The lowest piece of a robot arm joins its first joint to a stand; 30 are made a year. Datum: the stand's face and the arm's axis. The stand has M8 threads at 45°, 135°, 225° and 315° and 8 mm dowels, 10 mm high, at 90° and 270°, all on a 170 mm circle. A cable socket stands out of its side at 0°. The joint ends in a spigot 132.9 mm in diameter and 15 mm long, whose shoulder, 149 mm across, must rest 35.3 mm above the stand. Ten M6 threads point radially out of the spigot, 7.4 mm below that shoulder, 36° apart from 18° on, except that the first stands at 22°. Their screws have countersunk heads, and a stretched rubber ring 15 mm wide covers them, flush with the joint. Wires rise through the middle. The joint can bend and twist this piece with 330 Nm.

Two fixed patterns have to be joined within 35.3 mm, so the foot is a flange below and a socket above, turned from one piece of thick 6061-T6 tube.

The flange is 190 mm across and 12 mm thick. The neck is 149 mm, which matches the joint and still leaves room for M8 cap heads on the 170 mm circle, with a 3 mm fillet at its root. A 120 mm bore passes the wires.

The socket is 133 mm wide and 15.5 mm deep, so the joint's shoulder seats before the spigot bottoms. Its wall is 6.5 mm: the countersinks take 3.6 mm and leave 2.9 mm under the heads. In bending, the worst M6 carries 2 × 330 / (10 × 0.0665) = 1.0 kN. Outside, the wall steps in by 1.5 mm to seat the rubber ring. The hole at 22° lets the joint go into the foot in one way only. The foot itself, though, also fits the stand half a turn out, and would turn the whole arm by 180° with it. Without a mark, only the place of that hole would show this, and the rubber ring hides it. So the top of the flange has an engraved line at 0°, 5 mm long, 1 mm wide and 0.3 mm deep, which is set over the stand's cable socket.

The part in build123d (millimetres):

```python
"""Foot."""

import math
from collections import namedtuple
from dataclasses import dataclass
from build123d import *

SHOULDER_H = 127.3
PORT_KEY = 4  # one screw of each port stands this many degrees off the pitch, so that a joint goes in one way only
FOOT_R, FOOT_BOLTS_R, FOOT_T = 95, 85, 12
RIM_SLANT = 12
PILOT_H = 2
SEAL_W = 7
STAR_Z = 1
CLIP_Z = 6.6
STAR_T = 2.5
READER_GAP = 1


@dataclass(frozen=True)
class Size:
    """One size of joint. z runs from the output face to the lid."""
    name: str
    r: float
    port_z: float
    port_x: float
    band: float
    port_screw: tuple  # thread, length, count
    gear: int  # catalogue size
    gear_radii: tuple  # case, case screws, ring, ring screws, teeth
    gear_levels: tuple  # ring's face, case's face, case's back
    gear_screw: tuple  # thread, length through the case, length into the ring
    cam_w: float
    flange_t: float
    ledge_t: float
    motor_radii: tuple  # housing, stator, rotor
    stator_l: float
    motor_z: float
    shield_z: float
    shield_screw: tuple
    bearing: tuple  # number, bore, outside, width
    seal_d: float
    tube_d: float
    pin_r: float
    post_r: float
    end_r: float  # both ends of the rotor shaft
    clutch: tuple  # disc spring to DIN 2093, series C: outside, bore, thickness, free height, fitted height

    seat_r = property(lambda j: j.r - 2)
    socket_r = property(lambda j: j.seat_r - j.port_screw[0] - 0.5)
    spigot_bore = property(lambda j: j.seat_r - j.port_screw[1] - 0.5)
    ledge_z = property(lambda j: j.gear_levels[2] + j.flange_t)
    pilot_r = property(lambda j: j.gear_radii[2] + 1)
    diaphragm_z = property(lambda j: j.gear_levels[2] - PILOT_H - 2)
    front_z = property(lambda j: j.gear_levels[2])
    seal_z = property(lambda j: j.front_z - 2.5 - SEAL_W)
    shoulder_z = property(lambda j: j.front_z + j.bearing[3])
    stator_z = property(lambda j: j.shoulder_z + 3)
    rear_z = property(lambda j: j.shield_z - 2 - j.bearing[3])
    lead_z = property(lambda j: j.motor_z - 8)
    cam_z = property(lambda j: j.gear_levels[0] + 3)
    shim_t = property(lambda j: round(CLIP_Z - STAR_Z - STAR_T - j.clutch[4], 1))
    rotor_seat = property(lambda j: j.bearing[1] / 2 + 1.75)
    nose_r = property(lambda j: j.seal_d / 2 + 2)
    disc_r = property(lambda j: j.pin_r - 7)
    optical_r = property(lambda j: j.disc_r - 2)  # the code track, and the reader's middle under it
    magnetic_r = property(lambda j: j.disc_r + READER_GAP + 2)
    bus_r = property(lambda j: 3.3 if j.name == "large" else 2.2)  # the bundle in the cable tube
    rim = property(lambda j: Plane((0, 0, j.port_z + j.r + 2.5 - j.r * math.tan(math.radians(RIM_SLANT)))).rotated((0, -RIM_SLANT, 0)))


LARGE = Size("large", 75, 92, 93, 15.5, (6, 16, 10), 32, (71, 66, 55, 50, 40.5), (8, 21, 52), (5, 50, 20), 14, 6, 14, (58, 50, 31), 55, 127, 137, (4, 16), (6005, 25, 47, 12), 52, 18, 31, 61, 11, (45, 22.4, 1.25, 2.85, 2))
FOOT_H = SHOULDER_H - LARGE.port_z
CLEAR = {2.5: 2.9, 3: 3.4, 4: 4.5, 5: 5.5, 6: 6.6, 8: 9, 10: 11}
UP = (0, 0, 1)
DOWN = (0, 0, -1)
CUT = Mode.SUBTRACT


def corners(points):
    """Each corner of an outline as one point, two (a chamfer) or three (an arc). A point's third number is its radius, or, if negative, its chamfer."""
    out = []
    for before, p, after in zip([points[-1], *points], points, [*points[1:], points[0]]):
        here, size = Vector(*p[:2]), p[2] if len(p) > 2 else 0
        a, b = ((Vector(*q[:2]) - here).normalized() for q in (before, after))
        if size > 0:
            half = math.acos(a.dot(b)) / 2
            out.append([here + a * (size / math.tan(half)), here + (a + b).normalized() * (size / math.sin(half) - size), here + b * (size / math.tan(half))])
        else:
            out.append([here - a * size, here - b * size] if size else [here])
    return out


def outline(points, plane=Plane.XY):
    turns = corners(points)
    with BuildSketch(plane) as sketch:
        with BuildLine():
            for turn, following in zip(turns, [*turns[1:], turns[0]]):
                if len(turn) > 1:
                    (ThreePointArc if len(turn) == 3 else Line)(*turn)
                if (following[0] - turn[-1]).length > 1e-6:
                    Line(turn[-1], following[0])
        make_face()
    return sketch.sketch


def turned(section, at=(0, 0, 0), along=UP, mode=Mode.ADD):
    """A section in (radius, height), revolved."""
    axes = Plane(at, z_dir=along)
    return revolve(outline(section, Plane(at, axes.x_dir, -axes.y_dir)), Axis(at, along), mode=mode)


def polar(r, angle, z=0):
    return (r * math.cos(math.radians(angle)), r * math.sin(math.radians(angle)), z)


def spaced(n, first=None):
    return [(180 / n if first is None else first) + 360 * k / n for k in range(n)]


Bore = namedtuple("Bore", "at along d depth kind through sink pitch", defaults=("drill", True, 0, 0))


def drill_size(hole):
    """Diameter and depth of what is drilled before a hole is tapped or reamed."""
    under, past = {"tap": (hole.pitch, 3 * hole.pitch), "ream": (0.2 if hole.d < 13 else 0.5, 1)}.get(hole.kind, (0, 0))
    return round(hole.d - under + 0.001, 1), hole.depth + past


def bore(holes):
    tools = []
    for h in holes:
        r, (d, deep) = h.d / 2, drill_size(h)
        section = [(0, 0), *([(h.sink / 2, 0), (r, h.sink / 2 - r)] if h.sink else [(r, 0)]), (r, h.depth)]
        if h.through or h.kind == "flat":
            section += [(0, h.depth)]
        else:
            section += [(d / 2, h.depth), (d / 2, deep)] * (deep > h.depth) + [(0, deep + 0.3 * d)]
        tools.append(turned(section, h.at, h.along, Mode.PRIVATE))
    add(tools, mode=CUT)


def radial(j, r):
    """Places of a port's ring of screws, each with z pointing outward."""
    first, *others = spaced(j.port_screw[2])
    return [Rot(0, 0, a) * Pos(r, 0, 0.35 - j.band / 2) * Rot(0, 90, 0) for a in (first + PORT_KEY, *others)]


def point(frame, p=(0, 0, 0)):
    return tuple(round(v, 4) for v in (frame * Pos(*p)).position)


def way(frame, v=UP):
    return tuple(round(c, 7) for c in (frame * Pos(*v)).position - frame.position)


def socket_holes(j, face=Location()):
    d = j.port_screw[0]
    return [Bore(point(face * p), way(face * p, DOWN), CLEAR[d], d + 1, sink=2.24 * d + 0.4) for p in radial(j, j.seat_r)]


def socket(j, z=0):
    """From the seat of the rubber ring round to the floor of the socket."""
    return [(j.seat_r, z - j.band), (j.seat_r, z), (j.socket_r, z, -0.6), (j.socket_r, z - j.band)]


def lathed(section, holes=()):
    with BuildPart() as part:
        turned(section)
        if holes:
            bore(holes)
    return part.part


FOOT_BOLTS, FOOT_DOWELS = spaced(4), (90, 270)
FOOT_MARK = (5, 1, 0.3)  # length, width and depth of the engraved line that is set over the stand's cable socket


def foot():
    j, neck = LARGE, FOOT_H - LARGE.band
    section = [(60, 0, -0.5), (FOOT_R, 0, -0.5), (FOOT_R, FOOT_T, -1.5), (j.r - 0.5, FOOT_T, 3), (j.r - 0.5, neck), *socket(j, FOOT_H), (60, neck, -0.5)]
    bolts = [Bore(polar(FOOT_BOLTS_R, a), UP, 8.5, FOOT_T) for a in FOOT_BOLTS]
    return section, bolts + [Bore(polar(FOOT_BOLTS_R, a), UP, 8.02, FOOT_T, "ream") for a in FOOT_DOWELS] + socket_holes(j, Pos(0, 0, FOOT_H))


def make_foot():
    length, width, depth = FOOT_MARK
    with BuildPart() as part:
        add(lathed(*foot()))
        with BuildSketch(Plane.XY.offset(FOOT_T)), Locations((FOOT_R - 5, 0)):  # bolts and dowels would also fit half a turn out
            SlotOverall(length, width)
        extrude(amount=-depth, mode=CUT)
    return part.part


result = make_foot()
```
